This is the floor plate of a small two-wheeled contest robot. Its underside runs 7 mm above the arena, and no fixing may hang below it. Datum: plate centre, x across, y rearward, mm.

- Wheels 75 × 12, centred at x ±79, axle 30.5 above the underside.
- Casters at y ±80 pass through the plate: cup 26 across, ears 42. They hang from bridges held by M3 screws at (±26, ±21).
- Drive walls 6 thick at x ±64, with tongues at |y| 14–28, stand in it dry.
- Posts, M4: (±44, −21) and (±62, 66); 25 N down each.
- Line sensors look down at radius 96.5, 38.5° either side of forward; heads 5.8 radially × 10.2; M3 screws at radius 81.
- Microswitches, M3: (±85.9, −48.7) and (±64.5, −60.6).
- Width limit 250. One a year.

The whole base stands on this plate, and its underside must stay flush. I rout it from 6 mm plywood, underside up, so that all the countersinks are cut in the same set-up. The bridge screws' heads lie 1.5 mm deeper than flush.

A 210 mm disc holds every fixing. Notches 62 mm wide run in from the rim to 60 mm from the centre, front and rear, and let the casters through with 10 mm beside their ears.

The wheel slots are 16.5 mm wide, which leaves 2.25 mm on each side of the tyre. They are 86 mm long, where the wheel's chord at the deck's top is 57 mm. Their front ends stop 2.6 mm short of a microswitch screw's countersink.

The mortises for the drive walls are 15.8 × 6.2 mm, so the walls lift out by hand. Only 3.6 mm of wood is left between them and the wheel slots.

The part in CadQuery (millimetres):

```python
"""Lower deck."""

import math

import cadquery as cq

THICK = 6
FIT = 0.2  # gap across a mortise, over the sheet's measured thickness
RELIEF = 1.3  # radius in the corners of mortises and at the roots of tenons
CLEAR = {3: 3.4, 4: 4.5}  # clearance holes by thread
SUNK_HEAD = 2.24  # ISO 10642 head, in thread diameters
DECK_D = 210
WHEEL_SLOT = (16.5, 86)  # its front end stops short of the microswitch screw's countersink
NOTCH_W, NOTCH_Y = 62, 60
WALL_X = 61
WALL_TENONS = [(-28, -14), (14, 28)]
WALL_ENDS = 1.8  # the walls' mortises are this much longer than their dry tenons, whose corners then have 0.2 of play
BRIDGE_SINK = 1.5  # the bridge screws' heads lie this far inside the deck
POSTS = [(s * x, y) for x, y in ((44, -21), (62, 66)) for s in (-1, 1)]
WHEEL_W = 12
WHEEL_X = 73
LINE_ANGLE = 38.5
LINE_REAR = 71
LINE_HOLE = 10
LINE_EYE = 25.5
LINE_HEAD = (5.8, 10.2)
SWITCH_ANGLE, SWITCH_R = 54, 93  # V-type microswitch
SWITCH_HOLES = [(-11.1, -5.15), (11.1, 5.15)]
BOARD_Y = -51
BOARD_HOLES = (52, 60)
BOARD_REAR_HOLES = [(s * BOARD_HOLES[0] / 2, BOARD_Y + BOARD_HOLES[1] / 2) for s in (-1, 1)]
WALL_LINES = [s * (WALL_X + THICK / 2) for s in (-1, 1)]
LINE_ANGLES = [-90 + s * LINE_ANGLE for s in (-1, 1)]
BRIDGE_SCREWS = BOARD_REAR_HOLES + [(-x, -y) for x, y in BOARD_REAR_HOLES]


def turned(x, y, angle):
    """The point, turned about the deck's centre."""
    a = math.radians(angle)
    return x * math.cos(a) - y * math.sin(a), x * math.sin(a) + y * math.cos(a)


LINE_SCREWS = [turned(LINE_REAR + LINE_HOLE, 0, angle) for angle in LINE_ANGLES]
SWITCH_SCREWS = [turned(s * x, y - SWITCH_R, s * -SWITCH_ANGLE) for s in (1, -1) for x, y in SWITCH_HOLES]


def openings(points, width, height, radius):
    """Rounded rectangular cutters through the deck."""
    return cq.Workplane("XY").pushPoints(points).rect(width, height).extrude(THICK).edges("|Z").fillet(radius)


def mortises(lines, spans, thickness, ends=2 * RELIEF):
    """The mortises for the tenons of boards that stand on these lines."""
    cutters = cq.Workplane("XY")
    for a, b in spans:
        cutters = cutters.add(openings([(x, (a + b) / 2) for x in lines], thickness + FIT, b - a + ends, RELIEF))
    return cutters.combine()


def sunk_holes(body, points, d, deeper=0):
    """Holes countersunk from below; y runs backwards on the underside."""
    return (
        body.faces("<Z")
        .workplane(origin=(0, 0, 0))
        .pushPoints([(x, -y) for x, y in points])
        .cskHole(CLEAR[d], SUNK_HEAD * d + 2 * deeper, 90)
    )


deck = (
    cq.Workplane("XY")
    .circle(DECK_D / 2)
    .extrude(THICK)
    .cut(openings([(0, -DECK_D / 2), (0, DECK_D / 2)], NOTCH_W, DECK_D - 2 * NOTCH_Y, 4))
    .cut(openings([(s * (WHEEL_X + WHEEL_W / 2), 0) for s in (-1, 1)], *WHEEL_SLOT, 3.5))
    .cut(mortises(WALL_LINES, WALL_TENONS, THICK, WALL_ENDS))
)
eye = openings([(LINE_REAR + LINE_EYE, 0)], LINE_HEAD[0] + 1, LINE_HEAD[1] + 1, RELIEF)
for angle in LINE_ANGLES:
    deck = deck.cut(eye.rotate((0, 0, 0), (0, 0, 1), angle))

deck = sunk_holes(deck, POSTS, 4)
deck = sunk_holes(deck, BRIDGE_SCREWS, 3, BRIDGE_SINK)
deck = sunk_holes(deck, SWITCH_SCREWS + LINE_SCREWS, 3)

result = deck
```
